- Lower disc of a spinning spray head. It breaks up the liquid that leaves the disc above it.
- Upper disc: 58 mm across, 2 thick, with ribs 2 high on its top. This part lies flat against its underside, which is the datum.
- Both sit on a 5 mm shaft with a flat 2 mm from its centre. The 5 mm section ends in a shoulder 2 mm below the datum, where an M4 thread begins. An M4 nut clamps them from below.
- The fixed housing's rim ends 4 mm above the datum and is 75 mm across inside.
- Up to 7 L/min of pesticide or fertiliser, some with fine solids.
- Up to 12,000 rpm.
- Taken off for cleaning; 80,000 a year.

Liquid leaves the upper disc at about 36 m/s as a film. A ring of 24 teeth stands in its way, 2.5 mm outside that disc's rim, and cuts it into separate streams. The teeth rise 5 mm, 1 mm past the ribs above, so liquid off the ribs meets them as well. Droplet size is to be tested.

The disc is 70 mm across and 2 mm thick, 2.3 mm at the bore, and the teeth clear the housing by 3 mm. At 12,000 rpm a tooth of 3 × 2 × 5 mm pulls outward with only about 2 N, which bends its root at roughly 2 MPa.

Strength is therefore easy, and acetal is picked because it takes up little water, keeps its balance and wipes clean. Injection moulding gives every tooth the same form; each has 2° of draft and draws straight up, with no slides. The bore is 5.05 mm with a matching flat, so the shaft drives the disc positively and it still slides off by hand.

The nut presses on a boss round the bore, 10 mm across and 0.3 mm high. Without it the disc's underside would be flush with the shaft's shoulder, with 0 mm to spare, so the nut could seat on the shaft and leave both discs loose. An M4 nut's face may be only 5.9 mm across, which leaves it about 8 mm² of acetal round the bore. The upper disc, acetal too, has far less: it rests on the end of the shaft's flat, on about 0.95 mm². A clamp of 30 N already presses it there at some 32 MPa, about half its yield stress, and a mere 0.024 N m beyond any locking drag gives that much. The nut must therefore be a locking one, turned only until the discs have no play. Tightened much harder, it would crush the upper disc's seat and reach the shoulder after all.

The part in CadQuery (millimetres):

```python
"""Toothed disc. z runs down, and the datum (the upper disc's underside) lies at z = 70."""

import math

import cadquery as cq

HEAD_H = 66


def flatted(workplane, d):
    """A shaft's section with its driving flat."""
    r = d / 2
    flat = r - 0.5
    y = math.sqrt(r**2 - flat**2)
    return workplane.moveTo(flat, -y).lineTo(flat, y).threePointArc((-r, 0), (flat, -y)).close()


SPRAY_Z = HEAD_H + 2
NUT_SEAT = SPRAY_Z + 4.3  # 0.3 past the shaft's shoulder, so that the nut clamps the discs

disc = cq.Workplane("XY", origin=(0, 0, SPRAY_Z + 2)).circle(70 / 2).extrude(2)
hub = cq.Workplane("XY", origin=(0, 0, SPRAY_Z + 4)).circle(10 / 2).extrude(NUT_SEAT - (SPRAY_Z + 4))
teeth = (
    cq.Workplane("YX", origin=(0, 0, SPRAY_Z + 2))
    .polarArray(33, 0, 360, 24)
    .rect(3, 2)
    .extrude(5, taper=2)
)
bore = flatted(cq.Workplane("XY", origin=(0, 0, SPRAY_Z + 2)), 5.05).extrude(NUT_SEAT - (SPRAY_Z + 2))

result = disc.union(hub).union(teeth).cut(bore)
```
